A carbon brush, 3 mm wide and 5 mm long along the shaft, must swing against an 11 mm commutator. The pivot is a 2 mm pin parallel to the shaft. With the pin as datum, the commutator's centre is at x = −7, y = 9.5 mm, and the new brush's flat back is at x = 2.5 mm, centred on y = 9.5 mm. The brush is soldered on by that back. A spring coil, 3.2 mm across and 4.7 mm long, sits round the pin, and its leg presses behind the brush with 0.66 N. Pin head and plastic post leave 7 mm along the pin. The brush must lift by 20° for fitting, and follow 1.7 mm of wear until a plastic stop, from x = 0.3, y = 11.8 mm outward, ends its travel. The motor's plastic skirt is 14.1 mm from the commutator's centre. 80,000 a year.

The brush needs a flat to be soldered to and two eyes far enough apart to keep it square, with the spring between them. A channel bent from 0.4 mm brass C260 gives all three, solders well and suits a progressive die.

The web behind the brush is 4.5 mm high. Its flat between the two bends is 5 mm, as long as the brush. The folded cheeks stand 5.8 mm apart inside, so the spring fits, and 6.6 mm outside, which leaves 0.4 mm of end play. Their eyes are 2.1 mm for the 2 mm pin, with 0.85 mm of metal round them.

A tongue, 3 mm wide, runs 1.5 mm beyond the web. It serves for lifting the brush, and meets the stop after about 11° of wear travel. The cheeks narrow to 0.9 mm at the tip, which keeps them about 0.7 mm off the copper at that point.

The part in OpenSCAD (millimetres):

```openscad
// Brush arm.

$fn = 96;

BRUSH_W = 3;
BRUSH_L = 5;
BRUSH_BACK = 9.5;
PIVOT_X = 7;
PIVOT_Y = -9.5;
ARM_T = 0.4;
ARM_BEND_R = 0.4;
ARM_WEB_L = 4.5;
ARM_CHEEK_W = 1.4;
ARM_EYE_R = 1.9;
ARM_HOLE_D = 2.1;
ARM_TONGUE_L = 1.5;
ARM_TONGUE_W = 3;
ARM_TIP_W = 0.9;
ARM_W = BRUSH_L + 2 * (ARM_BEND_R + ARM_T);
WEB_X = BRUSH_BACK - PIVOT_X;  // from the pivot
WEB_END = BRUSH_W / 2 - PIVOT_Y;
CHEEK_X = WEB_X - ARM_BEND_R;
eps = 0.01;

function polar(radius, degrees) = radius * [cos(degrees), sin(degrees)];

// A rounded rectangle to the left of the y axis
module rounded_left_of(width, height, r) {
    offset(r) offset(delta = -r)
        translate([-width, -height / 2]) square([width, height]);
}

module web_profile() {
    intersection() {
        difference() {
            translate([WEB_X + ARM_T, 0])
                rounded_left_of(ARM_W, ARM_W, ARM_BEND_R + ARM_T);
            translate([WEB_X, 0])
                rounded_left_of(ARM_W, ARM_W - 2 * ARM_T, ARM_BEND_R);
        }
        // Only the bends and what is between them, let into the cheeks by eps
        translate([CHEEK_X - eps, -ARM_W])
            square([ARM_W, 2 * ARM_W]);
    }
}

// A cheek of the brush arm, from the bend round to the eye and back.
module cheek() {
    inside = CHEEK_X - ARM_CHEEK_W;
    knee = WEB_END - ARM_WEB_L;
    slant = atan2(knee, inside) + acos(ARM_EYE_R / norm([inside, knee]));
    linear_extrude(ARM_T)
        difference() {
            union() {
                polygon([
                    [CHEEK_X, WEB_END],
                    [CHEEK_X - ARM_TIP_W, WEB_END],
                    [inside, knee],
                    polar(ARM_EYE_R, slant),
                    [ARM_EYE_R, 0],
                    [ARM_EYE_R, knee],
                    [CHEEK_X, knee]
                ]);
                circle(ARM_EYE_R);
            }
            circle(d = ARM_HOLE_D);
        }
}

union() {
    // The web behind the brush, with its two bends
    translate([0, WEB_END, 0])
        rotate([90, 0, 0])
            linear_extrude(ARM_WEB_L) web_profile();
    // The tongue by which the brush is lifted, and which stops it when it is worn
    translate([WEB_X, WEB_END - eps, -ARM_TONGUE_W / 2])
        cube([ARM_T, ARM_TONGUE_L + eps, ARM_TONGUE_W]);
    for (z = [-ARM_W / 2, ARM_W / 2 - ARM_T])
        translate([0, 0, z]) cheek();
}
```
